The outer end of a delta robot's upper arm holds two ball studs, one for each rod of the forearm. Take the tube's axis and the line through both balls as datums.

- Arm tube: 58 mm outside. Its end lies 2 mm beyond the balls' line, seen from the shoulder. A 6 mm cross hole in it, parallel to the balls' line, lies 29 mm from that line towards the shoulder.
- Balls: 32 mm below the tube's axis, 87 mm to each side of it.
- Studs: 26 mm from seat to ball centre, with an M12 thread 19 long.
- Each rod pushes or pulls with up to 2500 N.
- The balls' line must stay parallel to the shoulder's axis.
- Washed daily; no water may enter the tube's end.
- 600 a year.

Two stud seats and a tube socket, offset from each other, make a shape with much air round it. Sand-cast A356, tempered to T6, gives it with little machining.

The crosshead is a rounded triangle 28 mm thick. Its sides are milled 122 mm apart, since 2 × (87 - 26) is what the studs leave. The M12 threads are 21 deep, so the studs seat on their collars before they bottom.

The tube sits in a collar about 65 mm across, bored 58.15 for glue. It laps 46 mm, which gives 8400 mm² of bond. Both rods pulling 2500 N along the tube load it with 0.6 MPa. It is worse when one rod pushes and the other pulls, square to the tube: that twists the joint with 2500 N × 174 mm = 435 Nm, which is 1.8 MPa at the glue's radius of 29 mm. A structural epoxy holds 15 MPa or more. An 11 mm floor shuts the tube's end, and the tube stops 1 mm short of it.

A reamed 6 mm hole through collar and tube takes a cross pin. The pin, and not the glue or the sawn end, sets the balls' line. It is coated with the same glue and pressed in while that is wet, so that no water enters the tube by its hole.

The part in build123d (millimetres):

```python
"""Arm head."""

import math
from build123d import *

BALL_DROP = 32  # the elbow balls lie this far under the arm tube's axis
DRAFT = 1.2
LEAD_IN = 0.5
PITCH = {3: 0.5, 4: 0.7, 5: 0.8, 6: 1, 8: 1.25, 10: 1.5, 12: 1.75, 20: 1.5, 25: 1}  # by thread size; only M12 is used here
TUBE_D = 58
GLUE_GAP = 0.15
HEAD_W, HEAD_T, HEAD_R, HEAD_L, HEAD_FLOOR, HEAD_EDGE = 122, 28, 33, 58, 11, 7
ARM_PIN_D = 6
HEAD_PIN_AT = 43
STUD_THREAD_D = 12
STUD_THREAD_L = 19
UP = (Align.CENTER, Align.CENTER, Align.MIN)
DOWN = (Align.CENTER, Align.CENTER, Align.MAX)


def polar(r, angle):
    return r * math.cos(math.radians(angle)), r * math.sin(math.radians(angle))


def lean(height):
    """How far a drafted wall moves over a height."""
    return height * math.tan(math.radians(DRAFT))


def above(z):
    """A face at height z that looks up."""
    return Plane.XY.offset(z)


def holes(face, points, d, depth):
    with Locations(face), Locations(*points):
        Cylinder(d / 2, depth, align=DOWN, mode=Mode.SUBTRACT)


def tapped(face, points, d, depth):
    """Blind threads, with the core hole three pitches deeper."""
    holes(face, points, d, depth)
    holes(face, points, d - PITCH[d], depth + 3 * PITCH[d])


def seats(face, points, d, depth):
    """Bores with a lead-in."""
    holes(face, points, d, depth)
    with Locations(face), Locations(*points):
        Cone(d / 2, d / 2 + LEAD_IN, LEAD_IN, align=DOWN, mode=Mode.SUBTRACT)


def head_casting(stock=0):
    """The triangular crosshead and its collar; z runs along the tube's axis from the outer face toward the shoulder, and the balls' line lies at y = -32, z = 14."""
    half, shoulder = HEAD_W / 2 + 2, 16 - BALL_DROP
    r = HEAD_R + 1
    tangent = math.degrees(math.atan2(shoulder, half) + math.acos(r / math.hypot(half, shoulder)))
    with BuildPart() as head:
        with BuildSketch(above(HEAD_EDGE)) as outline:
            with BuildLine():
                ThreePointArc(polar(r, tangent), (0, r), polar(r, 180 - tangent))
                Polyline(polar(r, 180 - tangent), (-half, shoulder), (-half, -BALL_DROP - 13), (half, -BALL_DROP - 13), (half, shoulder), polar(r, tangent))
            make_face()
            fillet(outline.vertices().filter_by(lambda v: abs(v.X) > r), 7)
        extrude(outline.sketch, amount=HEAD_T - HEAD_EDGE, taper=DRAFT)
        extrude(outline.sketch, amount=-HEAD_EDGE, taper=20)
        for end in (0, -1):
            fillet(head.faces().sort_by(Axis.Z)[end].edges(), 3)
        with Locations((0, 0, HEAD_T - 5)):
            Cone(HEAD_R, HEAD_R - lean(HEAD_L + stock - HEAD_T + 5), HEAD_L + stock - HEAD_T + 5, align=UP)
    return head.part


with BuildPart() as head:
    add(head_casting())
    Box(HEAD_W, 200, 200, mode=Mode.INTERSECT)
    seats(above(HEAD_L), [(0, 0)], TUBE_D + GLUE_GAP, HEAD_L - HEAD_FLOOR)
    holes(Plane.YZ.offset(HEAD_R), [(0, HEAD_PIN_AT)], ARM_PIN_D, 2 * HEAD_R)
    for side in (-1, 1):
        tapped(Plane((side * HEAD_W / 2, -BALL_DROP, HEAD_T / 2), z_dir=(side, 0, 0)), [(0, 0)], STUD_THREAD_D, STUD_THREAD_L + 2)

result = head.part
```
